The plus end of an AA cell in a toy needs a contact that a child can fit by hand. The cell's nipple is 5.1 mm across and pressed on with at least 6 N. The contact slides down into the plastic end wall: a groove 7.2 mm wide and 0.75 mm deep, round at the bottom about the cell's axis, and behind it a wall 1.3 mm thick with a 3.46 mm slot, open at the top. In front of the groove a lip 0.65 mm thick leaves an opening 5.9 mm wide, through which the nipple reaches the contact. Two small barbs over the groove, 3.05 mm above the axis, keep in whatever springs past them. Outside the wall, a stranded lead about 1 mm thick is twisted on without solder. The current is 0.5 A walking and 1.7 A stalled. Yearly need: 100,000.

A pressed plate could carry its own tag for the lead, but it would need a press tool. One length of 0.5 mm spring wire does all three jobs, and a wire-bending machine makes it without special tooling.

It starts as a flat spiral, 7 mm across, which fits the groove. The inner half turns, with radii of 2.35 and 1.9 mm, lie under the 5.1 mm nipple. The rim gives way as it passes the barbs and then catches beneath them.

The wire goes on into a neck of four turns, 3.4 mm across, which drops into the slot and passes through the wall. Outside, it bends straight out from the wall and ends in an eye, its middle 2 mm above the axis, with an opening of about 3 mm, room to twist the lead through.

Of the 80 mm of steel wire, some 60 mm carry the current, from the nipple to the eye. They have about 0.06 Ω, so walking costs 0.03 V and a stall 0.10 V. I accept that for so cheap a part. Nickel plating keeps the contact clean, and baking after plating guards the spring steel against brittleness.

CAD program (CadQuery, mm):

```python
"""Terminal. Z is the cell's axis and points toward the cell; z = 0 is the face of the wall behind the groove, and -Y is up.
The neck is drawn as a plain ring; NECK_TURNS and NECK_PITCH give its four turns."""

import math
import cadquery as cq

WIRE_D, COIL_D = 0.5, 7  # the terminals slide down grooves in the end walls
NECK_D, NECK_PITCH, NECK_TURNS = 3.4, 0.56, 4
LOOP_BEND_R, LOOP_STEM = 1, 1.4
LOOP_ANGLE = 180 + 110
SPIRAL_R = [(COIL_D - WIRE_D) / 2 - k * (COIL_D - NECK_D) / 8 for k in range(4)]  # half turns, from the rim to the neck
NECK_R = (NECK_D - WIRE_D) / 2
LOOP_R = math.hypot(NECK_R, LOOP_BEND_R)
NECK_END_Z = WIRE_D / 2 - NECK_TURNS * NECK_PITCH


def spiral_path():
    """The wire's centre line before the neck."""
    x, side = SPIRAL_R[0], -1
    path = cq.Workplane("XY", origin=(0, 0, WIRE_D / 2)).moveTo(x, 0)
    for r in SPIRAL_R:
        path = path.threePointArc((x + side * r, side * r), (x + 2 * side * r, 0))
        x += 2 * side * r
        side = -side
    return path.wire()


def loop_path():
    """The wire's centre line after the neck: a bend, the stem and the loop."""
    stem_z = NECK_END_Z - LOOP_BEND_R
    loop_z = stem_z - LOOP_STEM
    s = math.sqrt(0.5)

    def loop_point(angle):
        c, s = math.cos(math.radians(angle)), math.sin(math.radians(angle))
        return cq.Vector(NECK_R * c, LOOP_BEND_R * (c - 2), loop_z - LOOP_R * s)

    bend_end = cq.Vector(NECK_R, -LOOP_BEND_R, stem_z)
    bend = cq.Edge.makeThreePointArc(
        cq.Vector(NECK_R, 0, NECK_END_Z),
        cq.Vector(NECK_R, -LOOP_BEND_R * s, stem_z + LOOP_BEND_R * s),
        bend_end,
    )
    stem = cq.Edge.makeLine(bend_end, loop_point(0))
    loop = cq.Edge.makeThreePointArc(loop_point(0), loop_point(LOOP_ANGLE / 2), loop_point(LOOP_ANGLE))
    return cq.Wire.assembleEdges([bend, stem, loop])


neck = (
    cq.Workplane("XZ")
    .moveTo(NECK_R, (WIRE_D - NECK_TURNS * NECK_PITCH) / 2)
    .rect(WIRE_D + 0.04, NECK_TURNS * NECK_PITCH + WIRE_D - 0.04)
    .revolve(360, (0, 0, 0), (0, 1, 0))
)
spiral = (
    cq.Workplane("XZ")
    .moveTo(SPIRAL_R[0], WIRE_D / 2)
    .circle(WIRE_D / 2)
    .sweep(spiral_path(), transition="transformed")
)
loop = (
    cq.Workplane("XZ")
    .moveTo(NECK_R, NECK_END_Z)
    .circle(WIRE_D / 2)
    .sweep(loop_path(), transition="transformed")
)

result = neck.union(spiral).union(loop)
```
